Datum: where the forearm's axis (x, forward) crosses the wrist's bend axis (y, left); mm.
- Joins a robot's forearm to its wrist fork and encloses the bevel gears between them.
- Forearm: face at x −156, 118 across, eight M8 on ⌀99, one 8 mm dowel.
- Shaft cartridge from the rear: ⌀46 to x −73, then ⌀43 to −58; four M4 on ⌀57.
- Bend reducer on the right: face at y −34, ⌀88 spigot, nine M8 on ⌀104 (ten even places, none at the rear), one dowel.
- Left: a bearing and a seal, each 35 × 47 × 7, from y 46 inward.
- The fork's inner faces lie at y −37 and 49; its sides reach at most 87 (right) and 92 (left) behind the bend axis. Its head, 62 in front of the bend axis and 136 across from 108 on, swings 125° each way.
- Zero mark: a 3 mm dimple underneath, below the bend axis at y 38, in line with the fork's when the wrist is straight.
- Peak loads: 720 N m in bending, 700 N m in twist.
- Must hold grease. 1,000 a year.

Weight here hangs on every joint behind it, so the housing is A356-T6, sand-cast lying over one core and milled from three sides.

The front is a drum across the bend axis. Nine M8 on a 104 mm circle need a 121 mm drum to keep about 4 mm outside the threads. It runs from y −34 to 46, which leaves the fork 3 mm on each side.

The neck must dodge the fork's head at full bend, so it shrinks to 66 mm high near the drum. It also shifts to the left, from y −31 to 43, to stay behind the middle of the drum. With a 50 mm cored bore, 720 N m gives about 25 MPa there.

The cartridge bore is finished to 46 mm only at the flange and near the bearings. Between and beyond these seats the core leaves 50 mm, so the tool cuts two short lands. The left wall is 20 mm thick, with a 16 mm deep seat for the bearing and seal.

The part in CadQuery (millimetres):

```python
"""Wrist housing."""

import math

import cadquery as cq


def polar(radius, angle):
    return radius * math.cos(math.radians(angle)), radius * math.sin(math.radians(angle))


def circle_of(count, d, start=0, leave_out=None):
    return [polar(d / 2, start + 360 * k / count) for k in range(count) if k != leave_out]


PITCH = {4: 0.7, 8: 1.25}  # ISO 261
REAMER_SPARE = 0.6
SLOT_SPARE, SLOT_PLAY = 1.6, 0.04  # along and across a dowel's slot, which takes up the scatter of the mating holes
DOWEL_D, DOWEL_DEPTH = 8, 20 / 2 + 1
STOCK = 3  # on machined faces of castings
LEAD_IN = 0.8
TIGHT = 0.02  # a drawn cup, or a ring in aluminium, in an N6 seat
J5_SPIGOT_D = 88
WRIST_LENGTH = 156
NECK_ROWS = ((-140, -52, 52, -52, 52, 2), (-124, -46, 46, -49, 50, 2.3), (-108, -42, 42, -44, 48, 2.7),
             (-88, -37, 37, -34, 45, 3), (-60, -33, 33, -31, 43, 3), (-30, -32, 32, -31, 42, 3))
NECK_BORE, NECK_ROOMS = 50, ((-130, -93), (-73, -25))  # cored between the sleeve's two seats and beyond them
DRUM_D, DRUM_RIGHT, DRUM_LEFT, DRUM_CEILING = 121, -34, 46, 26
WRIST_FACE = cq.Plane((-WRIST_LENGTH, 0, 0), (0, 1, 0), (-1, 0, 0))
DRUM_FACE = cq.Plane((0, DRUM_RIGHT, 0), (1, 0, 0), (0, -1, 0))
SUPPORT_FACE = cq.Plane((0, DRUM_LEFT, 0), (1, 0, 0), (0, 1, 0))
MARK_D, MARK_DEPTH = 3, 1


def turned(profile):
    """Revolves an outline of (radius, height) about Z."""
    return cq.Workplane("XZ").polyline(profile).close().revolve(360, (0, 0, 0), (0, 1, 0)).val()


def drill(plane, points, *steps):
    """Holes into the plane: (diameter, depth) for each step, the last ending in the drill's point."""
    profile, top = [(0, 0)], 0
    for d, depth in steps:
        profile += [(d / 2, -top), (d / 2, -depth)]
        top = depth
    hole = turned([*profile, (0, -top - 0.3 * d)])
    return cq.Workplane(plane).pushPoints(points).eachpoint(lambda spot: hole.moved(spot), True)


def tap(plane, points, d, length, grip):
    tap_depth = math.ceil(length - grip + 2 * PITCH[d])
    drill_depth = math.ceil(tap_depth + 2 * PITCH[d])
    return drill(plane, points, (d, tap_depth), (d - PITCH[d], drill_depth))


def seat(plane, face_d, *steps):
    """A machined round face with a stepped bore: (diameter, depth) for each step."""
    profile = [(0, STOCK + 1), (face_d / 2, STOCK + 1), (face_d / 2, 0), (steps[0][0] / 2 + LEAD_IN, 0)]
    top = LEAD_IN
    for d, depth in steps:
        profile += [(d / 2, -top), (d / 2, -depth)]
        top = depth
    return cq.Workplane(obj=turned([*profile, (0, -top)]).moved(cq.Location(plane)))


def cross_section(x, y0, y1, z0, z1, n, slope):
    """The outline across X at x: y0 to y1 wide at height 0, z0 to z1 high. n: 2 an ellipse, 3 full. Both halves lean in by slope, the draft."""
    y, half, edges = (y0 + y1) / 2, (y1 - y0) / 2, []
    for high in (z1, z0):
        lean = min(slope * abs(high), 0.6 * half)
        turns = [k * math.pi / 400 for k in range(401)]
        rise = [abs(math.sin(t)) ** (2 / n) if 0 < k < 400 else 0 for k, t in enumerate(turns)]
        fine = [cq.Vector(x, y + (half - lean * r) * math.copysign(abs(math.cos(t)) ** (2 / n), math.cos(t)), high * r)
                for t, r in zip(turns, rise)]
        run = [0]
        for a, b in zip(fine, fine[1:]):
            run.append(run[-1] + (b - a).Length)
        points = [fine[0]]
        for k in range(1, 12):
            s = run[-1] * k / 12
            i = sum(r <= s for r in run) - 1
            points.append(fine[i] + (fine[i + 1] - fine[i]) * ((s - run[i]) / (run[i + 1] - run[i])))
        points.append(fine[-1])
        ways = [cq.Vector(0, -lean, way * high).normalized() * (run[-1] / 12) for way in (1, -1)]
        edges.append(cq.Edge.makeSpline(points, tangents=ways, parameters=list(range(13)), scale=False))
    return cq.Wire.assembleEdges(edges)


def even(rows, count=20):
    """Rows at even steps, on curves that pass through the given ones and never overshoot them: a loft through uneven sections bulges."""
    steps = [math.hypot(b[0] - a[0], max(abs(v - u) for u, v in zip(a[1:5], b[1:5]))) for a, b in zip(rows, rows[1:])]
    rates = [[(v - u) / h for u, v in zip(a, b)] for a, b, h in zip(rows, rows[1:], steps)]
    slopes = [rates[0], *([2 * p * q / (p + q) if p * q > 0 else 0 for p, q in zip(a, b)] for a, b in zip(rates, rates[1:])), rates[-1]]
    out = []
    for i in range(count):
        s, k = i * sum(steps) / (count - 1), 0
        while k < len(steps) - 1 and s > steps[k]:
            s, k = s - steps[k], k + 1
        t, h = s / steps[k], steps[k]
        out.append([(1 + 2 * t) * (1 - t) ** 2 * a + t * (1 - t) ** 2 * h * p + t * t * (3 - 2 * t) * b + t * t * (t - 1) * h * q
                    for a, b, p, q in zip(rows[k], rows[k + 1], slopes[k], slopes[k + 1])])
    return out


def body(rows, draft=1.5):
    """A smooth solid along X through rows (x, y0, y1, z0, z1, n)."""
    rows = even(rows)
    near = [(rows[max(k - 1, 0)], rows[min(k + 1, len(rows) - 1)]) for k in range(len(rows))]
    steep = [min(math.hypot(1, max(abs(b[1] - a[1]), abs(b[2] - a[2])) / (b[0] - a[0])), 4) for a, b in near]
    sections = [cross_section(*r, math.tan(math.radians(draft)) * s) for r, s in zip(rows, steep)]
    return cq.Workplane(obj=cq.Solid.makeLoft(sections))


# The casting
neck = body(NECK_ROWS).rotate((0, 0, 0), (1, 0, 0), -90)
flange = (
    cq.Workplane("XY", origin=(-WRIST_LENGTH, 0, 0))
    .polyline([(-STOCK, 0), (-STOCK, 59), (26, 59), (34, 48), (34, 0)])
    .close()
    .revolve(360, (0, 0, 0), (1, 0, 0))
    .edges(cq.selectors.NearestToPointSelector((26 - WRIST_LENGTH, 0, 0)))
    .fillet(6)
)
drum = (
    cq.Workplane("XY")
    .polyline([
        (0, DRUM_RIGHT - STOCK),
        (DRUM_D / 2 - 1, DRUM_RIGHT - STOCK),
        (DRUM_D / 2, 0.5),
        (DRUM_D / 2 - 1.2, DRUM_LEFT + STOCK),
        (0, DRUM_LEFT + STOCK),
    ])
    .close()
    .revolve(360, (0, 0, 0), (0, 1, 0))
)
housing = neck.union(flange).union(drum)

# The room inside
room = (
    cq.Workplane("XZ", origin=(0, DRUM_CEILING, 0))
    .circle(J5_SPIGOT_D / 2 - STOCK)
    .extrude(DRUM_CEILING - DRUM_RIGHT + STOCK + 1)
    .faces(">Y")
    .edges()
    .fillet(3)
)
housing = housing.cut(room)
for start, end in NECK_ROOMS:
    housing = housing.cut(cq.Workplane("YZ", origin=(start, 0, 0)).circle(NECK_BORE / 2).extrude(end - start))

# Machined seats for the sleeve, the reducer and the support bearing
housing = (
    housing
    .cut(seat(WRIST_FACE, 126, (46, 84)))
    .cut(seat(DRUM_FACE, 126, (J5_SPIGOT_D, 22)))
    .cut(seat(SUPPORT_FACE, 126, (47 - TIGHT, 16), (43, DRUM_LEFT - DRUM_CEILING + 1)))
)

# Screw and dowel holes
dowel_slot = (
    cq.Workplane(DRUM_FACE)
    .center(0, 52)
    .slot2D(DOWEL_D + SLOT_SPARE, DOWEL_D + SLOT_PLAY, 90)
    .extrude(-DOWEL_DEPTH)
)
housing = (
    housing
    .cut(tap(WRIST_FACE, circle_of(8, 99, 22.5), 8, 35, 16))
    .cut(drill(WRIST_FACE, [polar(49, 90)], (DOWEL_D, DOWEL_DEPTH), (DOWEL_D - 0.2, DOWEL_DEPTH + REAMER_SPARE)))
    .cut(tap(WRIST_FACE, circle_of(4, 57, 45), 4, 16, 5))
    .cut(tap(DRUM_FACE, circle_of(10, 104, 0, 5), 8, 65, 50))
    .cut(dowel_slot)
)

# Zero mark
mark_face = cq.Plane((0, DRUM_LEFT - 8, -DRUM_D / 2), (1, 0, 0), (0, 0, -1))
housing = housing.cut(drill(mark_face, [(0, 0)], (MARK_D, MARK_DEPTH + 1)))

result = housing
```
